- A gear wheel in a servo that shares its axis with a fixed hood and turns around it.
- Datum: the gearbox floor, on the wheel's axis, z up.
- Hood: 7.2 mm across up to z 3.7, then a boss of 5.15 mm up to z 5.9.
- Driven by 12 teeth, module 0.3, 20 degrees, profile shift +0.4, axis 9.15 mm away, teeth from z 1.0 to 2.8. Reduction 4.08:1.
- Carries a steel pinion: 10 teeth, module 0.4, 25 degrees, profile shift +0.2, which rests on the boss at z 5.9. Its lower end will be made to suit this wheel.
- Other gears: one 15.66 mm across on the driver's axis, top at z 1.0; one 6.9 mm across on the same axis, from z 3.05 up; one 14.8 mm across there, from z 8.7 up.
- Torque up to 0.44 N m.
- Yearly need: 20,000.

The teeth must lie low, level with the driver, while the pinion sits above the hood. The wheel therefore becomes a cup: a toothed rim at the bottom, a drum round the hood, and an end plate that holds the pinion.

The rim has 49 teeth, is 15.06 mm across and 1.5 mm thick. Its load is 0.44 / 0.00735 = 60 N, light enough for 7075 aluminium.

The drum is 10 mm outside, 0.7 mm from the neighbouring 6.9 mm gear, and 7.8 mm inside, 0.3 mm from the hood. That leaves a 1.1 mm wall.

The end plate is 1.5 mm thick. Its hole has the shape of the pinion's own teeth, cut off at 4.27 mm, so the torque passes by shape. Ten teeth bearing about 0.55 mm deep carry it at under 30 MPa.

Drum, rim and cup are turned from bar, then the hole is broached and the teeth hobbed. Hard anodising gives them a wearing skin.

The part in CadQuery (millimetres):

```python
"""Second wheel. Its z = 0 is the underside of the toothed rim, 1.25 above the gearbox floor."""

import math
import cadquery as cq


class Stage:
    def __init__(self, module, pinion, wheel, pinion_shift, wheel_shift, angle, thinner, outside):
        self.module, self.angle, self.thinner, self.outside = module, angle, thinner, outside
        self.pinion, self.pinion_shift = pinion, pinion_shift
        self.wheel, self.wheel_shift = wheel, wheel_shift


STAGE_2 = Stage(0.3, 12, 49, 0.4, -0.4, 20, 0.06, 15.06)
STAGE_3 = Stage(0.4, 10, 36, 0.2, -0.32, 25, 0.04, 14.8)  # the carried pinion and the next wheel, which it drives: at stall 460 MPa in that wheel's root fillets, of the 503 at which 7075-T6 yields
PINION_THINNER = 0.02  # anodising takes back 0.025 of each mesh's backlash; under 1 degree is left at the horn
EDGE = 0.1
STUB_PRESS, FLANK_PRESS = 0.03, 0.01  # a light press, as the stub's teeth carry the torque
WHEEL_2_T = 1.5
STUB_2_D = 4.3
DRUM_D, DRUM_BORE, DRUM_H, DRUM_TOP = 10, 7.8, 6.25, 1.5


def polar(radius, degrees):
    return (radius * math.cos(math.radians(degrees)), radius * math.sin(math.radians(degrees)))


def gear_outline(module, teeth, shift, angle, thinner, turn=0.0):
    """Involute teeth, one of them on +X before the turn. They run a little past their tips, which the blank sets."""
    pitch, alpha = module * teeth / 2, math.radians(angle)
    base, root, tip = pitch * math.cos(alpha), pitch + module * (shift - 1.25), pitch + module * (shift + 1.03)
    thick = module * (math.pi / 2 + 2 * shift * math.tan(alpha)) - thinner

    def half(r):
        roll = math.acos(min(base / r, 1))
        return math.degrees(thick / (2 * pitch) + math.tan(alpha) - alpha - math.tan(roll) + roll)

    foot = base if base > root + EDGE else root
    middle, step = (foot + tip) / 2, 360 / teeth
    outline = cq.Workplane("XY")
    for k in range(teeth):
        mid = turn + k * step
        start = polar(root, mid - half(root))
        outline = outline.lineTo(*start) if k else outline.moveTo(*start)
        if foot > root:
            outline = outline.lineTo(*polar(foot, mid - half(foot)))
        outline = (
            outline.threePointArc(polar(middle, mid - half(middle)), polar(tip, mid - half(tip)))
            .lineTo(*polar(tip, mid + half(tip)))
            .threePointArc(polar(middle, mid + half(middle)), polar(foot, mid + half(foot)))
        )
        if foot > root:
            outline = outline.lineTo(*polar(root, mid + half(root)))
    return outline.close()


def pinion_outline(stage, thinner=PINION_THINNER):
    return gear_outline(stage.module, stage.pinion, stage.pinion_shift, stage.angle, thinner)


def wheel_outline(stage):
    """A wheel has a gap on +X."""
    return gear_outline(stage.module, stage.wheel, stage.wheel_shift, stage.angle, stage.thinner, turn=180 / stage.wheel)


def stub_hole(stage, diameter, height):
    """The hole for a pinion's teeth, turned down to that diameter: they key it into its wheel, tight at tips and flanks."""
    teeth = pinion_outline(stage, PINION_THINNER + FLANK_PRESS).extrude(height)
    return teeth.intersect(cq.Workplane("XY").circle((diameter - STUB_PRESS) / 2).extrude(height))


def turned(profile):
    """A blank from its half section, given as (diameter, height)."""
    return (
        cq.Workplane("XZ")
        .polyline([(d / 2, z) for d, z in profile])
        .close()
        .revolve(360, (0, 0, 0), (0, 1, 0))
    )


def disc(diameter, length, edge=EDGE):
    return [(diameter - 2 * edge, 0), (diameter, edge), (diameter, length - edge), (diameter - 2 * edge, length)]


def solid(outside):
    """The half section of a blank with that outside and no bore."""
    return [(0, outside[0][1]), *outside, (0, outside[-1][1])]


SECOND_WHEEL_BLANK = [*disc(STAGE_2.outside, WHEEL_2_T), (DRUM_D, WHEEL_2_T), *disc(DRUM_D, DRUM_H, 2 * EDGE)[2:]]

cup = (
    turned(solid(SECOND_WHEEL_BLANK))
    .intersect(wheel_outline(STAGE_2).extrude(DRUM_H))
    .cut(stub_hole(STAGE_3, STUB_2_D, DRUM_H))
    .cut(cq.Workplane("XY").circle(DRUM_BORE / 2).extrude(DRUM_H - DRUM_TOP))
)

result = cup
```
